A robot's wrist camera looks past the gripper at the tray below. This part holds it, clamped between tool flange and gripper. Datum: the flange's axis and face.

- Flange, ISO 9409-1-50-4-M6: 63 mm across, four M6 on a 50 mm circle at 45°, a 6 mm pin at x −25.
- The gripper's adapter, 76 x 52 mm, bolts on from below through the same holes. Its 31.5 mm pilot is 7 mm long and must still enter the flange by 3 mm.
- The gripper's body reaches y ±31, starting 5 mm below the flange. Two M4 button screws in each of these flanks, at x ±31 and 15 mm below the flange, hold it to the adapter; their heads stand out 2.2 mm more. The body covers the adapter's own bolts, so it comes off first.
- Camera: 120 x 28 mm, 210 g, hanging from two M4 screws 60 mm apart on its centre line.
- The camera must return to its place after the gripper has been off.
- 60 a year, used indoors.

Clamped between two flat faces, the mount can be a flat plate. It is 3 mm thick, which leaves 4 mm of the pilot in the flange.

That is stiff enough. The camera weighs 2 N and hangs 46 mm beyond the adapter's edge, so an 84 mm wide plate bends by only 0.005 mm.

The camera's screws lie at y 72, and the plate ends at y 88. The camera's screws are at x −22 and 38, and the plate widens on that side to 46 mm to leave metal round the outer one.

A shorter plate, with these screws at y 48, would miss a need. The camera's body would begin at y 34, 3 mm clear of the gripper's flank but only 0.8 mm clear of the screw heads on it. No key fits in there, so the camera would have to come off before the gripper, and its 4.5 mm holes let it go back 0.25 mm out of place and half a degree askew. At y 72 the camera begins at y 58, 24.8 mm clear of those heads, and a 2.5 mm key with its 18 mm short arm drives the gripper's screws out while the camera stays on. The camera's cable leaves its far side, at y 86, so the cable's designer is asked to hang its loop 24 mm further out than y 48 would need.

The middle hole is 31.5 mm H7 after anodising, bored in one setting with the pin's hole. The pilot centres the plate in passing, and still reaches into the flange. The pin's hole is reamed to 6 mm, but it can't clock the camera alone. A middle hole of 31.8 mm would have 0.17 mm of play all round the pilot, 25 mm from the pin, and by that alone the plate could turn 0.4 degrees either way and shift the camera by 0.54 mm each time the adapter has been off. The pilot is made 0.04 mm under size and H7 is at most 0.025 mm over, which leaves at most 0.033 mm all round. The pilot has as much play again in the flange's own H7 bore, so the plate's middle can move by 0.065 mm, and the camera, 79 mm from the pin, comes back within about 0.2 mm.

6061 sheet is cut by laser and anodised black.

CAD program (CadQuery, mm):

```python
"""Camera mount."""

import cadquery as cq

TOOL_BORE = 31.5
TOOL_PCD = 50
TOOL_PIN = 6
MOUNT_T = 3
CAMERA_AT, CAMERA_HOLES = (8, 72), 60  # far enough out for a key to the gripper's screws
CLEAR = {2: 2.4, 3: 3.4, 4: 4.5, 5: 5.5, 6: 6.6, 8: 9, 10: 11}  # ISO 273
SIDES = (1, -1)

TOOL_PIN_AT = (-TOOL_PCD / 2, 0)
CAMERA_SCREWS = [(CAMERA_AT[0] + s * CAMERA_HOLES / 2, CAMERA_AT[1]) for s in SIDES]

mount = (
    cq.Workplane("XY")
    .polyline([(-38, -37), (38, -37), (38, 25), (46, 33), (46, 88), (-38, 88)])
    .close()
    .extrude(-MOUNT_T)
    .edges("|Z")
    .edges(cq.selectors.BoxSelector((37, 24, -MOUNT_T), (47, 34, 0)))
    .fillet(6)
    .edges("|Z and <Y")
    .fillet(30)
    .edges("|Z and >Y")
    .fillet(8)
)

mount = (
    mount.faces(">Z")
    .workplane(origin=(0, 0, 0))
    .hole(TOOL_BORE)  # H7: the adapter's pilot centres the plate
    .polarArray(TOOL_PCD / 2, 45, 360, 4)
    .hole(CLEAR[6])
    .pushPoints([TOOL_PIN_AT])
    .hole(TOOL_PIN)
    .pushPoints(CAMERA_SCREWS)
    .hole(CLEAR[4])
)

result = mount
```
